The operator lifts a hinged bowl lid with one hand and needs something to hold. It stands on the lid's flat top and points toward the operator, call that +x.

From its foot, a round stopper of 39 mm radius has its centre 36 mm behind and 59 mm to one side. A pipe clamp of 37 mm radius has its centre 27 mm behind and 58 mm to the other side. The lid's edge is about 100 mm in front. A gloved hand needs 30 mm under the middle of the grip.

Lifting takes about 47 N and closing up to 60 N; allow 120 N for a tug. The lid is food-grade stainless, washed after each batch, so there must be no crevices or open ends. Volume: 30 a year.

A bow with two feet would need a second weld to clean round. One bent rod, standing on a single foot, is enough for 120 N.

The rod is 12 mm round bar in 316L, solid so that no open end collects product, and it welds to the lid. It rises 14 mm, bends 72° on an 18 mm radius and runs 66 mm straight. Its end comes 75 mm forward, inside the lid's edge. The grip climbs toward its end, so the middle clears the lid by about 35 mm, while the foot stays low between stopper and clamp.

At the foot, 120 N × 75 mm = 9 N m. The modulus is π × 12³/32 = 170 mm³, which gives 53 MPa.

One bend needs only a standard former. Both ends are chamfered 1 mm: at the foot for the weld, at the tip for the hand.

The model, in OpenSCAD:

```openscad
// Lid handle.

$fn = 96;

// d, first, radius, angle, last
LID_HANDLE = [12, 14, 18, 72, 66];
chamfer = 1;
eps = 0.01;

// A straight rod along z that runs eps below z = 0, with its top edge chamfered.
module straight_rod(d, length) {
    rotate_extrude()
        polygon([
            [0, -eps],
            [d / 2, -eps],
            [d / 2, length - chamfer],
            [d / 2 - chamfer, length],
            [0, length]
        ]);
}

// A rod that rises along z and bends toward +x.
module bent_rod(d, first, radius, angle, last) {
    translate([0, 0, first])
        mirror([0, 0, 1])
            straight_rod(d, first);

    translate([radius, 0, first]) {
        rotate([90, 0, 0])
            rotate([0, 0, 180 - angle])
                rotate_extrude(angle = angle)
                    translate([radius, 0])
                        circle(d = d);

        rotate([0, angle, 0])
            translate([-radius, 0, 0])
                straight_rod(d, last);
    }
}

bent_rod(LID_HANDLE[0], LID_HANDLE[1], LID_HANDLE[2], LID_HANDLE[3], LID_HANDLE[4]);
```
